- Job: separate a drone's hot motor bay from its battery, and stop the battery in front.
- Datum: x from the centre plane (left positive), z above the belly, depth aft from the rear face of the pod's front frame.
- Pod inside: about 96 wide, z 14 to 114. From z 90 to 92 two flanges leave an opening 74 wide; above them the hatch closes the pod, and lifts off. Below them the part's edge is bonded to the pod's walls.
- Battery: 1.5 kg, front face at depth 9.5, behind a foam pad 42 × 72 × 2. At 3 g it pushes forward with 44 N.
- Four M3 × 8 cowl screws enter from behind at (±32, 81) and (±25, 40), through the 2.5 mm frame.
- A 3 mm pitot tube's leg lies across at z 67, depth 4, from the centre to x = -22. It must come out forwards by hand.
- Leads to pass: three of 4 mm at x 39, z 59.5, 64 and 68.5; one of 1.6 at z 73; a 4 mm hose near x -40, z 67.
- 200 a year.

A wall, four screw seats and a spring clip in one small piece suit sintered PA12, which needs no tool and bends enough to snap.

The web is only 1 mm thick. Four ribs, 4.5 deep and 1.2 wide, run from the middle to the screws and stiffen it against the battery's 44 N. They stand on the front, so the pad gets a flat face.

An M3 × 8 screw with its head on the web could not reach through the frame. Each head therefore sits in a well, 6.4 in bore, whose 1.5 mm floor lies against the frame. This also keeps the heads clear of the battery.

The pitot clip has two 0.8 mm walls, freed down to the web. Their barbs overlap the tube by 0.45 mm a side and have a lead-in. An open slot at the left edge and a window on the right pass the leads and the hose. At each upper corner a notch 3 mm high takes the pod's 2 mm flange, and above it the web reaches out under the hatch. Cut away to the top, each corner would leave 80 mm² open to the hot air. The part therefore goes in from the side, before the pod's second half closes on it, and the glue at its edge also fills the notches.

The web alone would not keep the hot air from the battery. About 175 mm² of the slot would stay open round the leads, 40 of the window round the hose, and 100 between the web's upper edge and the hatch, where the gap is about 1 mm: 315 in all. Soft 2 mm silicone foam therefore closes all three. Slit for leads and hose, it is stuck over slot and window from behind, and reaches the pod's wall. A strip of the same foam is stuck on the web's front along its whole edge above the flanges, standing 2 mm proud of it, so that the hatch closes on the foam. Only small corners at the slits stay open.

The part in build123d (millimetres):

```python
"""Bulkhead. Keeps the motor's hot air from the battery, stops the battery in front, and clips the pitot tube's leg. The cowl's screws lie sunk in its wells.
Foam, which is not drawn, covers the leads' slot and the hose's window from behind, and seals the upper edge to the hatch.
y runs aft; the rear face of the pod's front frame, depth 0, is at y = -148.5."""

import math
from bisect import bisect
from itertools import accumulate
from build123d import *

NOSE_Z = 67  # propeller shaft
GLUE = 0.1  # bond line
PUSH = 0.2
DRAFT = 0.6  # degrees, on moulded faces
LEAN = math.tan(math.radians(DRAFT))
POD = [(-210, 25, 42, 92, 2, 67), (-182, 37, 28, 103, 2.3, 66), (-151, 48, 15, 113, 2.9, 64), (-112, 53, 7, 122, 3.7, 62),
       (-66, 55, 2, 129, 4.6, 62), (-16, 55, 0, 134, 5.5, 62), (50, 55, 0, 138, 5.5, 62), (130, 54, 3, 131, 5.5, 62),
       (180, 50, 12, 121, 4.5, 64), (234, 38, 31, 108, 3, 68), (290, 20, 50, 90, 2.2, 70), (315, 15, 55, 85, 2, 70)]
SIDE_WALL = 1.6
KEEL = 0.015
COWL_Y = -151
SEAM_Z = 92
HATCH_OPENING = 74
COWL_SCREWS = [(s * x, z) for x, z in ((32, 81), (25, 40)) for s in (1, -1)]
FRAME_T = 2.5
BULKHEAD_Y = -141
BULKHEAD_T = 1
BULKHEAD_RIB = 4.5
WELL_FLOOR = 1.5
PHASE_WAY = (39, 64)
PHASE_PITCH = 4.5
PITOT, PITOT_Y, PITOT_BEND, PITOT_LEG = (3, 2), (-242, -144.5), 6, 22  # tube; its mouth and its leg
PITOT_CLIP = (-17, -9, 0.8)
PITOT_BARB = 0.45
CLEAR = {2: 2.4, 2.5: 2.9, 3: 3.4, 4: 4.3}
UP = (Align.CENTER, Align.CENTER, Align.MIN)
CUT, KEEP = Mode.SUBTRACT, Mode.INTERSECT
X, Y, Z = Vector(1, 0, 0), Vector(0, 1, 0), Vector(0, 0, 1)
SIDES = (1, -1)  # left, right


def along(point, way, across=None):
    """A place whose z points that way."""
    return Plane(origin=point, z_dir=way, x_dir=across or (Y if abs(Vector(way).X) > 0.9 else X)).location


def block(x, y, z, mode=Mode.ADD):
    """A box between pairs of limits."""
    with Locations((sum(x) / 2, sum(y) / 2, sum(z) / 2)):
        Box(abs(x[1] - x[0]), abs(y[1] - y[0]), abs(z[1] - z[0]), mode=mode)


def rods(places, d, start, end, mode=Mode.ADD):
    """Bosses or holes along the z of each place."""
    with Locations(*[(p if isinstance(p, Location) else Location(p)) * Pos(0, 0, (start + end) / 2) for p in places]):
        Cylinder(d / 2, abs(end - start), mode=mode)


def wide(w):
    return -w / 2, w / 2


ALL = wide(3000)


def about(middle, width):
    return middle - width / 2, middle + width / 2


def lines(*points):
    return [Edge.make_line(a, b) for a, b in zip(points, points[1:])]


def even_curve(fine, ways, count=16):
    """A spline through evenly spaced points of a fine polyline, with these directions at its ends."""
    run = [0, *accumulate((b - a).length for a, b in zip(fine, fine[1:]))]
    spots = [(bisect(run, s := run[-1] * k / count) - 1, s) for k in range(1, count)]
    points = [fine[0], *(fine[i] + (fine[i + 1] - fine[i]) * ((s - run[i]) / (run[i + 1] - run[i])) for i, s in spots), fine[-1]]
    return Edge.make_spline(points, [way * (run[-1] / count) for way in ways], parameters=list(range(count + 1)), scale=False)


HALF_TURN = [(math.cos(k * math.pi / 400) * (k != 200), math.sin(k * math.pi / 400) * (0 < k < 400)) for k in range(401)]


def pod_section(y, half, low, high, above, below, mid):
    """A superellipse across the pod."""
    return Wire([even_curve([Vector(half * math.copysign(abs(c) ** (2 / power), c), y, mid + height * s ** (2 / power)) for c, s in HALF_TURN], [Z * math.copysign(1, way * height) for way in SIDES])
                 for height, power in ((high - mid, above), (low - mid, below))])


def side_section(y, half, low, high, above, below, mid, past=0):
    """Its left half, with draft from the seam; a room reaches past the seam."""
    flanks = [(half * s ** (2 / above), c, high - mid if c > 0 else mid - low) for c, s in HALF_TURN]
    fine = [Vector(x, y, mid + (height - KEEL * x) * math.copysign(abs(c) ** (2 / above), c)) for x, c, height in flanks]
    back = [fine[-1] - X * past, fine[0] - X * past] if past else []
    return Wire([even_curve(fine, [Vector(1, 0, -KEEL), Vector(-1, 0, -KEEL)], 24), *lines(fine[-1], *back, fine[0])])


def faired(rows, count):
    """Rows at even steps, on curves that pass through the given ones without overshoot."""
    rates = [[(v - u) / (b[0] - a[0]) for u, v in zip(a, b)] for a, b in zip(rows, rows[1:])]
    slopes = [rates[0], *([2 * p * q / (p + q) if p * q > 0 else 0 for p, q in zip(a, b)] for a, b in zip(rates, rates[1:])), rates[-1]]
    out = []
    for i in range(count):
        y = rows[0][0] + (rows[-1][0] - rows[0][0]) * i / (count - 1)
        k = min(bisect([r[0] for r in rows], y), len(rows) - 1) - 1
        h = rows[k + 1][0] - rows[k][0]
        t = (y - rows[k][0]) / h
        out.append([(1 + 2 * t) * (1 - t) ** 2 * a + t * (1 - t) ** 2 * h * p + t * t * (3 - 2 * t) * b + t * t * (t - 1) * h * q for a, b, p, q in zip(rows[k], rows[k + 1], slopes[k], slopes[k + 1])])
    return out


def body(rows, wall, count, outline=pod_section):
    """A smooth solid through the rows, or the room inside a wall of that thickness."""
    rows = faired([(*r[:4], *(r[4] if isinstance(r[4], tuple) else (r[4], r[4])), r[5]) for r in rows], count)
    near = [(rows[max(k - 1, 0)], rows[min(k + 1, count - 1)]) for k in range(count)]
    thick = [[wall * math.hypot(1, (b[i] - a[i]) / (b[0] - a[0])) for i in (1, 2, 3)] for a, b in near]
    return Solid.make_loft([outline(r[0], r[1] - t[0], r[2] + t[1], r[3] - t[2], *r[4:]) for r, t in zip(rows, thick)])


COWL_SEATS = [(x, COWL_Y + LEAN * (POD[2][1] - abs(x)), z) for x, z in COWL_SCREWS]  # on the pod's drafted front frame
WELL_SEATS = [(x, 2 * COWL_Y + FRAME_T - y + GLUE / 2, z) for x, y, z in COWL_SEATS]  # behind that frame


def spokes(ends, width, y, mode=Mode.ADD):
    """Ribs from the propeller's axis to each x, z, between two stations."""
    for x, z in ends:
        way = Vector(x, 0, z - NOSE_Z)
        with Locations(along((0, sum(y) / 2, NOSE_Z), way, Y)):
            Box(abs(y[1] - y[0]), width, way.length, align=UP, mode=mode)


front, wells, (side, level) = BULKHEAD_Y - BULKHEAD_T, [along(seat, Y) for seat in WELL_SEATS], PHASE_WAY
slot = PITOT[0] + PUSH
with BuildPart() as bulkhead:
    add(body(POD, SIDE_WALL + GLUE, 26, side_section))
    block(ALL, (front, BULKHEAD_Y), ALL, KEEP)
    mirror(about=Plane.YZ)
    for s in SIDES:
        block((s * (HATCH_OPENING - 1) / 2, s * 60), ALL, (SEAM_Z - 2.5, SEAM_Z + 0.5), CUT)  # a notch for the pod's flange
    spokes(COWL_SCREWS, 1.2, (front - BULKHEAD_RIB, front))
    for well in wells:
        rods([well], 8.4, 0, BULKHEAD_Y - well.position.Y)
    rods(wells, 6.4, WELL_FLOOR, 10, CUT)
    rods(wells, CLEAR[3], 0, WELL_FLOOR, CUT)
    block((PITOT_CLIP[0], 3), (COWL_Y + FRAME_T, front), about(NOSE_Z, slot + 2 * PITOT_CLIP[2]))
    block((-PITOT_LEG, slot / 2), (COWL_Y, PITOT_Y[1] + slot / 2), about(NOSE_Z, slot), CUT)
    for s in SIDES:  # the clip's walls are free down to the web
        block((-PITOT_LEG, -PITOT_BEND), (COWL_Y, front), (NOSE_Z + s * 0.5, NOSE_Z + s * slot / 2), CUT)
    with BuildSketch(Plane.YZ.offset(PITOT_CLIP[0])):
        for s in SIDES:  # barbs, with a lead-in
            Polygon(*[(PITOT_Y[1] - y, NOSE_Z + s * z) for y, z in ((0, slot / 2), (0, PITOT[0] / 2 - PITOT_BARB), (2, PITOT[0] / 2 - PITOT_BARB), (3.6, slot / 2))[::-s]], align=None)
    extrude(amount=PITOT_CLIP[1] - PITOT_CLIP[0], dir=X)
    rods([along((0, PITOT_Y[1], NOSE_Z), X)], PITOT[0], *PITOT_CLIP[:2], CUT)
    block((-45, -33), ALL, about(NOSE_Z, 5), CUT)  # the pitot's hose passes here
    block((side - 3.3, 60), ALL, (level - 1.6 * PHASE_PITCH, level + 2.3 * PHASE_PITCH), CUT)

result = bulkhead.part
```
